The top of a gas range carries two cast grates, each 346 × 680 mm with 200 N of pots, and must keep 1.5 litres of boil-over out of the burners. From the body's centre line and front, burners of radius 82, 61, 61 and 33 mm sit at (175, 230), (-175, 230), (-175, 574) and (175, 574). Each has a 42 mm cup from below with screws 26 mm either side, a 7 mm electrode 6.5 mm behind its edge and a 4 mm peg 4 mm inside its front edge. A 200 × 40 mm flue passes at (140, 793). A backguard is screwed on at y = 779, x = 0 and ±300. The top stands on side panels 750 mm apart over their outsides, 914 mm high, 820 mm deep, with edges rounded 2.4 mm; it may rise 40 mm above them. Rear screws come at x = ±349.4, 928 mm high. It sees flame, acid spills and scouring; 20,000 a year.

One drawn sheet has no seams to leak, and 20,000 a year pays for the die. I use 0.8 mm steel, enamelled against flame and acids.

The skirt is 743 mm wide, so it stands 3.5 mm inside the panels' outer faces, past their rounded edges. The rim is 32 mm above them. A seat 4 mm deep holds the two grates with 2 mm of play. Inside it the well goes down to 26 mm, with 45 degree walls that draw without tearing and wipe clean.

Each burner stands on a boss 6 mm high. About 0.30 m² of well floor × 6 mm holds 1.8 litres before liquid reaches an opening. The boss's flat top reaches about 14 mm beyond the burner, so the electrode stands on it too.

All holes are pierced after drawing, since the sheet moves in the die. The cup holes are 43.5 mm, and the flue slot leaves 1.5 mm all round.

The model, in build123d:

```python
"""Cooktop."""

import math
from functools import cache
from build123d import *

THIN = 0.6
SHEET = 0.8
FRAME_T = 1.0
BEAM_T = 1.5
RAIL_T = 2.0
HINGE_T = 2.5
DRAWN_CORNER, DRAWN_EDGE = 6, 2.4  # corners and edges of drawn panels are rounded
TRIM = 0.1  # room at the trimmed rim of a drawn panel
CLEAR = 4.5
HALF, DEPTH, SKIRT_Z, COUNTER_Z, TOP_Z = 375, 820, 18, 914, 946
PANEL_Z = 790
FRAME_Y = 48
GUARD_Y = 768
GUARD_TOP = 1034
RAIL_X = 332
RAIL_W = 82
OVEN_HALF = 290
OVEN_Y = FRAME_Y + FRAME_T
BACK_Y = 650
OVEN_MID = (BACK_Y + OVEN_Y) / 2
FLOOR_Z = 372
RUNNER_L = 510
LADDER_Z = (420, 660)
PAN_LADDER_Z = (146, 239)
FLUE_X = 140
FLUE_W = 200
FLUE_DEEP = 40
FLUE_L = 325
FLUE_LEAN = 30
SHIELD_HALF = 305
BAFFLE_HALF = 260
DOOR_T, OVEN_DOOR_Z, OVEN_DOOR_H, BROILER_DOOR_Z, BROILER_DOOR_H = 36, 318, 456, 88, 218
PIVOT = DOOR_T / 2
OVEN_DOOR, BROILER_DOOR = Pos(0, PIVOT, OVEN_DOOR_Z + PIVOT), Pos(0, PIVOT, BROILER_DOOR_Z + PIVOT)
WINDOW_Z = 218
PANE = (440, 230)
BEAD_H = 13
BEAD_LAP = 7
RETAINER_L = 220
LINER_X = (-300, 0, 300)
LINER_EDGE = 11
ARM_X = RAIL_X
PLAY = 0.3
TONGUE_X = ARM_X - HINGE_T - PLAY
POST_DEEP = 22
BRACKET_X, BRACKET_Z, ARM_BOLT = ARM_X - HINGE_T / 2, BROILER_DOOR_H / 2 - PIVOT, 36  # where the arms carry the broiler door
SPRING_Y = 175
ANCHOR = 12
MAGNET_X = 200
MAGNET_Z = 290
MAGNET_FLOOR = 2
BUMPER_Z = 758
TOP_HALF = HALF - 3.5  # its skirt stands on the flat of the sides' flanges
FIX_IN = 10
FIX_HOLE = (11, 14)
FIX_X, FIX_Y = TOP_HALF - SHEET - PLAY - FIX_IN, (2 + SHEET + PLAY + FIX_IN, DEPTH - SHEET - FIX_IN)
WELL_Y, SEAT, SEAT_DEPTH, WELL, WELL_DEPTH = 402, (708, 692, 56), 4, (668, 652, 40), 26
BOSS_H, BOSS_OUT, BOSS_SLOPE = 6, 16, 30  # each burner stands on a boss, above spills
BOSS_Z = TOP_Z - WELL_DEPTH + BOSS_H
BURNER_X, BURNER_Y, LARGE, MEDIUM, SMALL = 175, 172, 82, 61, 33
BURNERS = [(BURNER_X, WELL_Y - BURNER_Y, LARGE), (-BURNER_X, WELL_Y - BURNER_Y, MEDIUM),
           (-BURNER_X, WELL_Y + BURNER_Y, MEDIUM), (BURNER_X, WELL_Y + BURNER_Y, SMALL)]
KEY_D = 4
KEY_IN = 4
CUP_R = 21
CUP_H = 43
CUP_EAR = 26
CUP_FOOT = 14
CUP_Z, SPARK_OUT = BOSS_Z - SHEET, 6.5
KNOB_X, KNOB_Z = [127 * i for i in range(-2, 3)], 858
BEZEL_FLOOR = 1.5
BEZEL_SCREW = 16
SADDLE_Y = 42
SADDLE_DROP = 25
CLAMP_SCREW = 13
PIPE_D = 16
REGULATOR_AT, REGULATOR, REGULATOR_SCREW = (-320, 715, 130), (56, 32, 60), 17  # in the open bay under the rear panel
FIRE_D = 25
FIRE_WALL = 1
FIRE_Z = 318
FIRE_Y = (82, 632)
FIRE_SCREW = 14
FIRE_PORTS = range(81, 365, 9)
AIR_AT = 517
PILOT_AT = (-34, FIRE_Y[0] + FIRE_PORTS[-1] + 45, FIRE_Z)
BULB_AT = (-150, BACK_Y, 690)
MODULE_AT = (290, DEPTH, 560)
CELL_AT = (250, FRAME_Y, 49)
X, Y, Z = Vector(1, 0, 0), Vector(0, 1, 0), Vector(0, 0, 1)
SIDES = (1, -1)
LOW = (Align.CENTER, Align.CENTER, Align.MIN)
HANDS = ((1, "right"), (-1, "left"))
RAIL_Z = SKIRT_Z + SHEET
BEAM_Z = CUP_Z - CUP_H
PIPE_Y, PIPE_Z = SHEET + SADDLE_Y, KNOB_Z - SADDLE_DROP


def facing(out, points):
    """Places at the points, with their z along out."""
    return [Location(Plane(p, z_dir=out)) for p in points]


def door_screws(height):
    return facing(Y, [(x, PIVOT + SHEET, z - PIVOT) for x in LINER_X for z in (LINER_EDGE, height - LINER_EDGE)])


def arm_screws(s=1):
    return facing(-s * X, [(s * (BRACKET_X - BEAM_T), 0, BRACKET_Z + z) for z in (-ARM_BOLT, ARM_BOLT)])


TONGUE_HOLES = [(OVEN_Y + POST_DEEP / 2 - PIVOT, z) for z in (-11, 11)]
MAGNETS, BUMPERS = (facing(-Y, [(s * MAGNET_X, FRAME_Y, z) for s in SIDES]) for z in (MAGNET_Z, BUMPER_Z))
RETAINERS = [Pos(0, 0, WINDOW_Z) * Rot(0, 90 * i, 0) * Pos(0, 0, PANE[1 - i % 2] / 2 + BEAD_H - BEAD_LAP) for i in range(4)]
RETAINER_HOLES = facing(Y, [(s * (RETAINER_L / 2 - 30), PIVOT + SHEET, 11) for s in SIDES])
RETAINER_SCREWS = [place * hole for place in RETAINERS for hole in RETAINER_HOLES]
TAPPING = {  # where the tapping screws bear
    "anchor": facing(Z, [(s * RAIL_X + ANCHOR, SPRING_Y, RAIL_Z + 2 * RAIL_T) for s in SIDES]),
    "side foot": facing(-Z, [(s * (RAIL_X + 30), y, SKIRT_Z) for s in SIDES for y in (200, 450, 660, 730)]),
    "panel low": facing(Y, [(x, OVEN_Y, PANEL_Z + 11) for x in (-190, 190)]),
    "panel top": facing(Z, [(s * FIX_X, FIX_Y[0], COUNTER_Z + BEAM_T) for s in SIDES]),
    "cup foot": facing(-Z, [(x, y + CUP_FOOT, BEAM_Z - BEAM_T) for x, y, _ in BURNERS]),
    "cup": facing(Z, [(x + s * CUP_EAR, y, BOSS_Z) for x, y, _ in BURNERS for s in SIDES]),
    "guard": facing(-Z, [(x, GUARD_Y + 11, TOP_Z - SHEET) for x in (-300, 0, 300)]),
    "cover top": facing(Y, [(s * 300, DEPTH + THIN, GUARD_TOP - 12) for s in SIDES]),
    "cover low": facing(Y, [(s * (FIX_X - FIX_HOLE[0]), DEPTH + THIN, COUNTER_Z + FIX_HOLE[1]) for s in SIDES]),
    "baffle": facing(-Y, [(s * (BAFFLE_HALF + 14), FRAME_Y, 298) for s in SIDES]),
    "bulb": facing(-Y, [Vector(BULB_AT) + (0, -THIN, -14)]),
    "retainer": [OVEN_DOOR * p for p in RETAINER_SCREWS],
    **{f"{hand} base": facing(-s * X, [(s * (RAIL_X - RAIL_W / 2 - THIN), y, RAIL_Z + 11) for y in (120, 590)]) for s, hand in HANDS},
    "cell": facing(-Y, [Vector(CELL_AT) + (s * 42, -2, 0) for s in SIDES]),
    "magnet": [place * Pos(0, 0, HINGE_T + MAGNET_FLOOR) for place in MAGNETS],
    "burner": facing(Z, [(0, FIRE_Y[0] + FIRE_SCREW, FIRE_Z + FIRE_WALL)]),
    "shutter": facing(Z, [(0, FIRE_Y[0] + AIR_AT, FIRE_Z + FIRE_D / 2 + SHEET)]),
    "spreader": facing(Z, [(s * 138, OVEN_MID + k * 180, FLOOR_Z + THIN) for s in SIDES for k in SIDES]),
    "oven liner": [OVEN_DOOR * p for p in door_screws(OVEN_DOOR_H)],
    "broiler liner": [BROILER_DOOR * p for p in door_screws(BROILER_DOOR_H)],
    **{f"{hand} {name}": facing(-s * X, [(s * (OVEN_HALF - RAIL_T), OVEN_MID + k * RUNNER_L / 2, z) for k in SIDES for z in heights])
       for name, heights in (("ladder", LADDER_Z), ("pan ladder", PAN_LADDER_Z)) for s, hand in HANDS}}
METRIC = {  # where the M4x8 screws bear
    "bezel": facing(-Y, [(x + s * BEZEL_SCREW, -BEZEL_FLOOR, KNOB_Z) for x in KNOB_X for s in SIDES]),
    "saddle": facing(-Z, [(x, PIPE_Y + s * CLAMP_SCREW, PIPE_Z - PIPE_D / 2 - RAIL_T) for x in KNOB_X for s in SIDES]),
    "regulator": facing(-X, [Vector(REGULATOR_AT) + (-REGULATOR[0] / 2 - HINGE_T, 0, s * REGULATOR_SCREW) for s in SIDES]),
    "regulator foot": facing(-Z, [(-RAIL_X, REGULATOR_AT[1] + s * REGULATOR_SCREW, RAIL_Z) for s in SIDES]),
    "front rail": facing(-Z, [(s * RAIL_X, OVEN_Y + 13, RAIL_Z) for s in SIDES]),
    "rear rail": facing(-Z, [(s * RAIL_X, BACK_Y + 13, RAIL_Z) for s in SIDES]),
    "side front": facing(-Y, [(s * (HALF - 10), FRAME_Y, PANEL_Z - 11) for s in SIDES]),
    **{f"{hand} rear": facing(Y, [(s * (HALF - 12), DEPTH + THIN, z) for z in (260, 480, 880)]) for s, hand in HANDS},
    "beam": facing(Z, [(s * (HALF - 12), WELL_Y + k * BURNER_Y, COUNTER_Z + BEAM_T) for s in SIDES for k in SIDES]),
    "shield": facing(Y, [(s * (SHIELD_HALF + 17), BACK_Y + 2 * THIN, z) for s in SIDES for z in (200, 700)]),
    "fixing plate": facing(Z, [(s * FIX_X, FIX_Y[1], COUNTER_Z + BEAM_T) for s in SIDES]),
    "module": facing(Y, [Vector(MODULE_AT) + (s * 42, THIN, 0) for s in SIDES]),
    "pilot": facing(-Y, [Vector(PILOT_AT) + (-24, -2, s * 10) for s in SIDES]),
    **{f"{hand} arm": [BROILER_DOOR * p for p in arm_screws(s)] for s, hand in HANDS}}
HINGE_SCREWS = {  # where the M4x10 screws bear
    f"{hand} hinge": [door * p for door in (OVEN_DOOR, BROILER_DOOR) for p in facing(s * X, [(s * (TONGUE_X + HINGE_T / 2), y, z) for y, z in TONGUE_HOLES])]
    for s, hand in HANDS}
SCREWS = TAPPING | METRIC | HINGE_SCREWS
ELECTRODES = [Pos(x, y + r + SPARK_OUT, BOSS_Z) for x, y, r in BURNERS]
KEY_HOLES = [Pos(x, y - r + KEY_IN, BOSS_Z) for x, y, r in BURNERS]


def at(*groups):
    return [place for group in groups for place in SCREWS[group]]


def pierce(places, d):
    with Locations(*places):
        Cylinder(d / 2, 10, mode=Mode.SUBTRACT)


def rounded(length, width, corner, middle=(0, 0)):
    with BuildSketch() as sketch:
        with Locations(middle):
            RectangleRounded(length, width, corner)
    return sketch.sketch


def tray(length, width, middle, inset):
    """All that lies inside a drawn tray, inset under its outer face, which is at z = 0."""
    with BuildPart() as part:
        with BuildSketch(Plane.XY.offset(-inset)):
            add(rounded(length - 2 * inset, width - 2 * inset, DRAWN_CORNER - inset, middle))
        extrude(amount=inset - 50)
        fillet(part.edges().group_by(Axis.Z)[-1], DRAWN_EDGE - inset)
    return part.part


def sink(body, z, size, depth, slope, radius, inset, t=SHEET):
    """Sinks a well into the face at z of a drawn shape, which lies inset under the sheet's upper face."""
    grow = inset * math.tan(math.radians(90 - slope) / 2)
    with BuildPart() as part:
        add(body)
        with BuildSketch(Plane.XY.offset(z - inset)):
            RectangleRounded(size[0] + 2 * grow, size[1] + 2 * grow, size[2] + grow)
        extrude(amount=-depth, taper=slope, mode=Mode.SUBTRACT)
        walls = part.faces(Select.LAST).filter_by(lambda f: 0.1 < f.normal_at().Z < 0.9)
        rims = walls.edges().filter_by(Plane.XY).group_by(Axis.Z)
        fillet(rims[-1], radius + t - inset)
        fillet(rims[0], radius + inset)
    return part.part


FLUE_WAY = Vector(0, math.sin(math.radians(FLUE_LEAN)), math.cos(math.radians(FLUE_LEAN)))
FLUE_KNEE = FLUE_WAY * FLUE_L
NECK_Y = FLUE_KNEE.Y - FLUE_DEEP


@cache
def cooktop_form(inset):
    """All that lies under the cooktop's upper face (inset 0) or its lower face; the origin is the middle of the well, on top."""
    seated = sink(tray(2 * TOP_HALF, DEPTH - 2, (0, DEPTH / 2 + 1 - WELL_Y), inset), 0, SEAT, SEAT_DEPTH, 45, 2.4, inset)
    run, shrink = BOSS_H / math.tan(math.radians(BOSS_SLOPE)), inset * math.tan(math.radians(BOSS_SLOPE / 2))
    with BuildPart() as part:
        add(sink(seated, -SEAT_DEPTH, WELL, WELL_DEPTH - SEAT_DEPTH, 45, 5, inset))
        for x, y, r in BURNERS:
            with Locations((x, y - WELL_Y, -WELL_DEPTH - inset)):
                Cone(r + BOSS_OUT + run - shrink, r + BOSS_OUT - shrink, BOSS_H, align=LOW)
            foot, top = part.faces(Select.LAST).filter_by(GeomType.CONE).edges().filter_by(GeomType.CIRCLE).sort_by(Axis.Z)
            fillet(top, 5 + SHEET - inset)
            fillet(foot, 5 + inset)
    return part.part


COOKTOP = Pos(0, WELL_Y, TOP_Z)
COOKTOP_HOLES = [(COOKTOP.inverse() * p, d) for places, d in (([Pos(x, y, BOSS_Z) for x, y, _ in BURNERS], 2 * CUP_R + 1.5), (ELECTRODES, 7.6), (KEY_HOLES, KEY_D + 1.5),
                                                              (at("cup", "guard", "cover low"), CLEAR)) for p in places]
FLUE_SLOT, FLUE_SLOT_AT = (FLUE_W + 3, FLUE_DEEP + 3, 2), (FLUE_X, BACK_Y + THIN + NECK_Y + FLUE_DEEP / 2 - WELL_Y)

with BuildPart() as part:
    add(cooktop_form(0))
    add(cooktop_form(SHEET), mode=Mode.SUBTRACT)
    split(bisect_by=Plane.XY.offset(COUNTER_Z + TRIM - TOP_Z))
    for place, d in COOKTOP_HOLES:
        pierce([place], d)
    with BuildSketch():
        with Locations(FLUE_SLOT_AT):
            RectangleRounded(*FLUE_SLOT)
    extrude(amount=-SHEET, mode=Mode.SUBTRACT)

result = part.part
```
